- Job: holds three loose wires inside the foot of a robot arm, so that the turning of the base axis doesn't pull on the supply socket.
- Datum: the base axis, and the foot's ceiling seen from below.
- Ceiling: a flat ring from 102 to 122 mm across, open inside. Two M3 threads lie at radius 56 mm, 30° either side of the line from the axis to the socket.
- Socket: its wire hole is centred 4 mm below the ceiling.
- Wires: two of 2.6 mm and one of 3.5 mm, side by side, 8.8 mm across. They run along that line and are to be held between 25 and 35 mm from the axis by a nylon tie 2.5 mm wide.
- Load: allow a pull of 10 N. The wires move with every turn of the base.
- Dry inside, up to 60 °C.
- 400 a year.

The wires run parallel to the ceiling, so the bracket can stay flat: one laser-cut piece of 2 mm 5052, tumbled so that no edge cuts the insulation. That thickness also sets the height. The wires' middle lies 2 + 1.85 mm below the ceiling, practically in line with the socket's hole at 4 mm.

The threads sit farther out than the tie should. Two short legs therefore slope inward from 8 mm pads to a 5 mm wide cross-bar, 38 mm from the axis. The pads end at radius 60 and stay on the ceiling's ring.

A tongue points from the bar toward the axis, from 35.5 to 25 mm. It is 8 mm wide, with an 11 mm head that stops the tie from slipping off. A 10 N pull downward bends the bar beside the tongue with 5 N × 24 mm / 3.3 mm³ = 36 MPa, far below yield.

The model, in CadQuery:

```python
"""Base cable bracket."""

import math
import cadquery as cq

CLEAR = {2: 2.4, 2.5: 2.9, 3: 3.4, 4: 4.5, 5: 5.5, 6: 6.6, 8: 9}  # ISO 273
SHEET = 2
LEG_W, LEG_PAD = 5, 8
TONGUE_W, TONGUE_L, TONGUE_HEAD = 8, 10.5, (2, 11)
CEILING_PCD = 112
BASE_BRACKET_ANGLE = 30
BAR = 38


def polar(r, angle):
    return r * math.cos(math.radians(angle)), r * math.sin(math.radians(angle))


def tongue(length):
    """A strip along -x, with a head that keeps the cable tie on it."""
    half = [(0, TONGUE_W / 2), (TONGUE_HEAD[0] - length, TONGUE_W / 2), (TONGUE_HEAD[0] - length, TONGUE_HEAD[1] / 2), (-length, TONGUE_HEAD[1] / 2)]
    return cq.Workplane("XY").polyline([(x, -y) for x, y in half] + half[::-1]).close().extrude(SHEET)


x, y = polar(CEILING_PCD / 2, BASE_BRACKET_ANGLE)
screws = [(x, y), (x, -y)]
knee = y - abs(x - BAR)  # the legs leave the spine at 45 degrees
leg = math.hypot(x - BAR, y - knee)

bracket = cq.Workplane("XY").center(BAR, 0).slot2D(2 * knee + LEG_W, LEG_W, 90).extrude(SHEET)
for side in (1, -1):
    bracket = bracket.union(
        cq.Workplane("XY")
        .center((BAR + x) / 2, side * (knee + y) / 2)
        .slot2D(leg + LEG_W, LEG_W, side * 45)
        .extrude(SHEET)
    )

result = (
    bracket
    .union(tongue(TONGUE_L).translate((BAR - LEG_W / 2, 0, 0)))
    .union(cq.Workplane("XY").pushPoints(screws).circle(LEG_PAD / 2).extrude(SHEET))
    .cut(cq.Workplane("XY").pushPoints(screws).circle(CLEAR[3] / 2).extrude(SHEET))
)
```
